A servo motor's stator, a steel core 125.2 mm across and 50 mm long with a 4.1 mm keyway on top whose floor lies at 60.5 mm radius, needs a frame that holds it against 26 N m and helps to shed about 190 W of copper loss into still air at 25 °C. The frame sits between two 146 mm square castings whose faces stand 55 mm apart; counted from the front one, the core begins at 2.5 mm, and each casting has a bore 133 mm across and 7.5 mm deep to centre on and seal with a 130 × 1.5 mm O-ring. Four M6 bolts pass at 81 mm radius on the diagonals, 3 mm dowels clock the castings at (-66, 53.5) in front and (-66, -53.5) behind, the core runs at about 120 °C, and the yearly need is 2,000.

Heat and grip decide this part. The section is constant, so I extrude it in 6063-T6 and saw it to length.

The bore is 125 mm, 0.2 mm under the core. Heated to 150 °C it grows by 125 × 23e-6 × 130 = 0.37 mm and slips on, up to a 123 mm shoulder.

Fins 2.5 mm thick run lengthwise on all four flats. Their slots follow the round bore and leave 5 mm of wall, so they are about 5.6 mm deep at the middle and 21 mm near the corners. The corners stay solid for the bolts and dowels.

On top, the two middle slots are left filled. That pad takes an M6 thread for a dog-point screw, which enters the core's keyway.

A spigot 132.9 mm across and 7 mm long stands at each end with its O-ring groove. Both are finished after shrinking, because the core swells the frame.

The part in build123d (millimetres):

```python
"""Finned frame."""

import math
from build123d import *

SIDE = 146
HALF = SIDE / 2
CORNER = 10.5
FRAME_LENGTH = 55
LEAD_IN = 0.5
REGISTER_D = 133
REGISTER_PLAY = 0.1  # H8/f7
REGISTER_LENGTH = 7
O_GROOVE_D, O_GROOVE_WIDTH, O_GROOVE_AT = 130.7, 2.1, 2.5  # squeezed 23%, 13 to 30 over the tolerances
TIE_RADIUS = 81
TIE_HOLE = 6.6
FRONT_DOWEL_XY, REAR_DOWEL_XY = (-66, 53.5), (-66, -53.5)
DOWEL_D = 3
DOWEL_SUNK = 6
FIN_PLACES = (0, 6, 12.5, 19.5, 28.5, 39)  # each side of a flat's middle
FIN, FIN_TIP = 2.5, 1
FIN_FIELD = 49  # the last slot ends here
FIN_ROOT_RADIUS = 67.5
PAD_PITCH, PAD_HOLE_D, PAD_HOLE_DEPTH = 14.5, 8, 7
STACK_SHOULDER_D = 123
STATOR_D = 125
SHEET, SHEETS = 0.5, 100
STACK = SHEET * SHEETS
STACK_INSET = (FRAME_LENGTH - STACK) / 2
KEY_NOTCH_FLOOR = 60.5
M6_SET = (6, 1, 5, 13, 11.5)


def polar(radius, angle):
    return radius * math.cos(math.radians(angle)), radius * math.sin(math.radians(angle))


def around(radius, count, start):
    return [polar(radius, start + k * 360 / count) for k in range(count)]


TIE_PLACES = around(TIE_RADIUS, 4, 45)


def top_flat(z):
    """The upper flat of the body at z, its normal outward."""
    return Plane((0, HALF, z), x_dir=(1, 0, 0), z_dir=(0, 1, 0))


def half_section(*points):
    """The (radius, z) outline of a round feature."""
    with BuildSketch(Plane.XZ) as section:
        Polygon(*points, align=None)
    return section.sketch


def octagon(side, corner, z=0):
    with BuildSketch(Plane.XY.offset(z)) as outline:
        Rectangle(side, side)
        chamfer(outline.vertices(), corner)
    return outline.sketch


def frame_section(bore):
    """The extruded section: twelve slots a flat, but on top the middle two are filled to make a pad."""
    starts = [place + FIN / 2 for place in FIN_PLACES]
    ends = [place - FIN / 2 for place in FIN_PLACES[1:]] + [FIN_FIELD]
    with BuildSketch() as section:
        add(octagon(SIDE, CORNER))
        for angle in range(0, 360, 90):
            for start, end in list(zip(starts, ends))[angle == 90:]:
                width, middle = end - start, (start + end) / 2
                root = math.sqrt((FIN_ROOT_RADIUS + width / 2) ** 2 - middle**2)
                with Locations(Rot(Z=angle)), Locations((root + HALF / 2, middle), (root + HALF / 2, -middle)):
                    SlotCenterToCenter(HALF, width, mode=Mode.SUBTRACT)
        tips = [v for v in section.vertices() if max(abs(v.X), abs(v.Y)) > HALF - 0.01 and min(abs(v.X), abs(v.Y)) < FIN_FIELD + 0.01]
        fillet(tips, FIN_TIP)
        Circle(bore / 2, mode=Mode.SUBTRACT)
    return section.sketch


register, groove = (REGISTER_D - REGISTER_PLAY) / 2, O_GROOVE_D / 2
with BuildPart() as frame:
    extrude(frame_section(STACK_SHOULDER_D), FRAME_LENGTH, dir=(0, 0, 1))

    # A register with an O-ring groove at each end
    for face, way in ((0, -1), (FRAME_LENGTH, 1)):
        steps = [(STACK_SHOULDER_D / 2, 0), (register, 0), (register, O_GROOVE_AT), (groove, O_GROOVE_AT), (groove, O_GROOVE_AT + O_GROOVE_WIDTH),
                 (register, O_GROOVE_AT + O_GROOVE_WIDTH), (register, REGISTER_LENGTH - LEAD_IN), (register - LEAD_IN, REGISTER_LENGTH), (STACK_SHOULDER_D / 2, REGISTER_LENGTH)]
        revolve(half_section(*[(r, face + way * z) for r, z in steps]), Axis.Z)

    # The stator's bore ends in a shoulder
    bore, mouth = STATOR_D / 2, FRAME_LENGTH + REGISTER_LENGTH
    revolve(half_section((0, STACK_INSET), (bore, STACK_INSET), (bore, mouth - LEAD_IN), (bore + LEAD_IN, mouth), (0, mouth)), Axis.Z, mode=Mode.SUBTRACT)

    with Locations(*TIE_PLACES):
        Hole(TIE_HOLE / 2)
    with Locations((*FRONT_DOWEL_XY, 0), (*REAR_DOWEL_XY, FRAME_LENGTH)):
        Hole(DOWEL_D / 2, DOWEL_SUNK)
    with Locations(top_flat(FRAME_LENGTH / 2)):
        Hole(M6_SET[0] / 2, HALF - KEY_NOTCH_FLOOR)  # tapped for the set screw that keys the stator
        with Locations((0, PAD_PITCH), (0, -PAD_PITCH)):
            Hole(PAD_HOLE_D / 2, PAD_HOLE_DEPTH)

result = frame.part
```
